Each arm of a multirotor sprayer is a round tube, held at its root between a cap above and this part below.

Datum: the tube's axis, at the middle of the clamp; x points outward along the arm.

- Tube: 30 mm diameter. Its underside has a 4.03 mm hole at x = −16, by which a 4 mm dowel must fix its angle.
- Cap: 4.5 mm holes at x ±16, y ±21.5, for screws from above. It ends 0.5 mm above the axis.
- Hub plate: 4 mm thick, its top 57 mm below the axis, with 4.5 mm holes at x ±16, y ±19.
- Room along the arm: x from −27 to +33.
- Load: 85 N of thrust upward, 588 mm out. Assume that this part takes all of the bending.
- The arm must be removable.
- Damp, with traces of pesticide.
- Number needed: 4,800 a year.

The shape is the same all along the arm, and 4,800 a year pays for a die, so it is an extrusion in 6063-T6, cut to 48 mm and then drilled and tapped.

The thrust makes 85 N × 0.588 m = 50 N m. Two upright webs, 2 mm thick and 48 mm long, carry it down to the foot: 50,000 / 1,536 mm³ = 33 MPa, well inside what the alloy bears.

The half bore has a 2.5 mm wall and stops 0.5 mm below the axis. With the cap that leaves a 1 mm gap, so the screws grip the tube before the halves meet. The ears and the outer parts of the foot are 6 mm thick, for M4 threads; between the webs the foot thins to 2 mm.

Under the bore a keel 10 mm wide gives the dowel 7 mm of metal. Its hole is reamed to 3.98 mm for a press fit, so the dowel stays behind when the arm is lifted out. Anodising protects the part from the spray.

CAD program (build123d, mm):

```python
"""Root saddle."""

from build123d import *

UP = (Align.CENTER, Align.CENTER, Align.MIN)
DOWN = (Align.CENTER, Align.CENTER, Align.MAX)
BODY_ROWS = [(164, -57), (168.5, -40), (171.7, -20), (172.8, -8), (173, 0), (172.4, 8), (170.5, 17), (165, 30), (156, 43), (145, 54), (134, 63)]
BELLY_Z = BODY_ROWS[0][1]
SPAR_D = 30
SPLIT = 0.5
CLAMP_WALL = 2.5
CLAMP_W = 52
EAR_Y = 21.5
EAR_Z = 6.5
ROOT_L = 48
ROOT_SCREW_X = 16
WEB_Y, WEB_T, FOOT_W, FOOT_T, FOOT_SCREW_Y, KEEL_W, KEEL_Z = 13, 2, 48, 6, 19, 10, -22
ROOT_DOWEL_X = -16
DOWEL_D = 4
DOWEL_SEAT = DOWEL_D - 0.02
EDGE = 0.4


def corners(x, y):
    return [(x, y), (-x, y), (-x, -y), (x, -y)]


SADDLE_SCREWS = corners(ROOT_SCREW_X, FOOT_SCREW_Y)
ROOT_EAR_SCREWS = corners(ROOT_SCREW_X, EAR_Y)


def strap_section(foot=False):
    """Lower clamp half; the root saddle also has a keel for its dowel, two webs and a foot."""
    top = (Align.CENTER, Align.MAX)
    with BuildSketch() as section:
        Circle(SPAR_D / 2 + CLAMP_WALL)
        Rectangle(CLAMP_W, EAR_Z, align=top)
        if foot:
            Rectangle(KEEL_W, -KEEL_Z, align=top)
            with Locations((WEB_Y - WEB_T / 2, 0), (WEB_T / 2 - WEB_Y, 0)):
                Rectangle(WEB_T, -BELLY_Z, align=top)
            with Locations((0, BELLY_Z)):
                Rectangle(FOOT_W, WEB_T, align=(Align.CENTER, Align.MIN))
            with Locations(*[(way * (FOOT_W / 2 + WEB_Y) / 2, BELLY_Z) for way in (1, -1)]):
                Rectangle(FOOT_W / 2 - WEB_Y, FOOT_T, align=(Align.CENTER, Align.MIN))
        Circle(SPAR_D / 2, mode=Mode.SUBTRACT)
        with Locations((0, -SPLIT)):
            Rectangle(2 * CLAMP_W, CLAMP_W, align=(Align.CENTER, Align.MIN), mode=Mode.SUBTRACT)
        fillet(section.vertices(), EDGE)
    return section.sketch


def saddle_section():
    return strap_section(foot=True)


section = Plane.YZ * saddle_section()
with BuildPart() as saddle:
    extrude(section, ROOT_L / 2, both=True)
    with Locations(*ROOT_EAR_SCREWS):
        Cylinder(2, 2 * EAR_Z, align=DOWN, mode=Mode.SUBTRACT)  # M4
    with Locations((ROOT_DOWEL_X, 0)):
        Cylinder(DOWEL_SEAT / 2, 2 - KEEL_Z, align=DOWN, mode=Mode.SUBTRACT)
    with Locations(*[(x, y, BELLY_Z) for x, y in SADDLE_SCREWS]):
        Cylinder(2, 2 * FOOT_T, align=UP, mode=Mode.SUBTRACT)  # M4

result = saddle.part
```
